Under the steel cover of a mains power supply, the tallest live part ends only 1.3 mm below the sheet, so the cover needs insulation on its inside. From the case's front near corner (x back, y across), mains parts stand between x = 35 and 150. A bent ramp in the cover ends at x = 33.7, shelves on the near wall reach in to y = 5, and the far wall's inner face is at y = 71.9. A side film leans in from the near wall and ends at y = 6.6, just below this part, which must overlap it. Two rivet tails, 4.2 mm across, hang 0.65 mm below the cover at x = 62, y = 26.8 and 44.4. Four open windows in the cover, between x = 43.5 and 55.8, need closing from below. The inside may reach 70 °C. One per unit, 60,000 a year.

Distance cannot insulate here, so a solid film does: flame-retardant polycarbonate, 0.4 mm thick, with adhesive, cut on a steel-rule die.

It is a plain rectangle from x = 34 to 168 and y = 5.4 to 70.5. The front edge starts just behind the ramp's bend, and the near edge clears the shelves by 0.4 mm while still reaching 1.2 mm beyond the top of the leaning side film. The far edge stays 1.4 mm from the wall, so it does not rub as the cover goes on. The sheet runs unbroken under the four windows and closes them.

Two 5 mm holes let the rivet tails through with 0.4 mm all round; without them the tails would lift the film towards the live parts. The corners have a 2 mm radius, so they are less likely to peel.

The part in CadQuery (millimetres):

```python
"""Top liner."""

import cadquery as cq

LABEL_R = 2
SPRING_Y = 35.6
SPRING_RIVETS = [(62, SPRING_Y + dy) for dy in (-8.8, 8.8)]
LINER = 0.4
LINER_HOLE = 5
TOP_LINER_X = (34, 168)
TOP_LINER_Y = (5.4, 70.5)

liner = (
    cq.Workplane("XY")
    .box(*[b - a for a, b in (TOP_LINER_X, TOP_LINER_Y)], LINER, centered=False)
    .translate((TOP_LINER_X[0], TOP_LINER_Y[0], 0))
    .edges("|Z")
    .fillet(LABEL_R)
)
holes = cq.Workplane("XY").pushPoints(SPRING_RIVETS).circle(LINER_HOLE / 2).extrude(LINER)

result = liner.cut(holes)
```
